This is the trough of an indoor fiber raceway. It carries patch cords and holds a removable cover. Heights are from its underside, half-widths from its centre plane.

- Cover: its web rests at 61.5 mm. Its skirts end at 56 mm, with inner faces at 29.75 mm. Inward hooks have tips at 27.75 mm, 57.6 mm high; their upper faces rise outward at 50 degrees from the upright, their lead-ins slope at 45.
- Closed, each hook holds its side in by 0.5 mm. Closing 300 mm at once takes at most 60 N.
- Couplers at both ends take a width of 63.5 mm, within 0.5 mm, covered or open.
- Cords: 18 N per metre, laid in through an opening of at least 45 mm, over no sharp edge.
- Length 1,000 mm; it may be sawn anywhere.
- 0 to 60 C, UL 94 V-0, no earth bond, yellow throughout.
- 30,000 a year, at low cost.

Sawing anywhere calls for one constant section, and 30 km a year pays for an extrusion die. Rigid PVC is cheap, insulates, reaches V-0 and takes colour right through.

The walls are the springs of the closure. At 2.2 mm, with the floor bowing too, they give about 16 N/mm per metre. Lip and hook overlap by 2.0 mm with the wall free, so closing 300 mm takes about 36 N.

Each wall steps inward at a shoulder 55.7 mm high, just below the skirts. A neck rises from there and ends in a lip that points outward, with slopes matching the hook's. Cords that spread the walls push the lips further into the hooks. The necks leave a 51 mm opening, with a 2 mm radius at their lower edge.

Free walls lean out by 0.25 mm each. Just under the shoulders the channel is then about 64.0 mm wide open and 63.1 mm covered. The open width uses all of the coupler's upper allowance and the covered width nearly all of the lower, so both need a trial fit.

CAD program (build123d, mm):

```python
"""Channel. The walls are the snap's springs; each ends in a groove that opens outward."""

from math import radians, tan
from build123d import *

WIDTH = 63.5
HEIGHT = 63.5
LENGTH = 1000
COVER_HEIGHT = 7.5
COVER_WALL = 2
SEAM = 0.3  # between skirt and shoulder, so that the web seats on the crests
WALL = 2.2
CORNER_RADIUS = 3.5
NECK_INSET = 4.3
NECK_RADIUS = 2
CREST_RADIUS = 0.7
LIP_WIDTH = 2.2
LIP_RAMP = 2.4  # height of the lip's lead-in
RAMP_ANGLE = 45  # both lead-ins, from the upright
RETURN_ANGLE = 50  # both holding faces, from the upright: a pull on the cover cams the walls in
TIP_RADIUS = 0.3
ROOT_RADIUS = 0.5
PRELOAD = 0.5  # each hook holds its wall in by this much
SPLAY = PRELOAD / 2
SIDE = WIDTH / 2
CREST = HEIGHT - COVER_WALL
SKIRT_FOOT = HEIGHT - COVER_HEIGHT
SHOULDER = SKIRT_FOOT - SEAM
SHOULDER_OUT = SIDE + SPLAY
NECK_OUT = SHOULDER_OUT - NECK_INSET
NECK_IN = NECK_OUT - WALL
RAMP_SLOPE = tan(radians(RAMP_ANGLE))
RETURN_SLOPE = tan(radians(RETURN_ANGLE))
LIP_TIP = NECK_OUT + LIP_WIDTH
LIP_LEVEL = CREST - LIP_RAMP
corners = [
        (0, 0, 0),
        (SIDE, 0, CORNER_RADIUS),  # floor
        (SHOULDER_OUT, SHOULDER, CORNER_RADIUS),  # wall
        (NECK_OUT, SHOULDER, ROOT_RADIUS),  # shoulder
        (NECK_OUT, LIP_LEVEL - LIP_WIDTH / RETURN_SLOPE, ROOT_RADIUS),  # groove
        (LIP_TIP, LIP_LEVEL, TIP_RADIUS),  # lip's holding face
        (LIP_TIP - LIP_RAMP * RAMP_SLOPE, CREST, CREST_RADIUS),  # lead-in
        (NECK_IN, CREST, CREST_RADIUS),  # crest, the cover's seat
        (NECK_IN, SHOULDER - WALL, NECK_RADIUS),  # mouth, rounded for the cords
        (SHOULDER_OUT - WALL, SHOULDER - WALL, CORNER_RADIUS - WALL),  # cable space
        (SIDE - WALL, WALL, CORNER_RADIUS - WALL),
        (0, WALL, 0),
    ]

with BuildPart() as length:
    with BuildSketch(Plane.XZ) as section:
        Polygon(*[(x, z) for x, z, _ in corners], align=None)
        for x, z, radius in corners:
            if radius:
                fillet(section.vertices().sort_by_distance((x, z, 0))[0], radius)
        mirror(about=Plane.YZ)
    extrude(amount=LENGTH / 2, both=True)

result = length.part
```
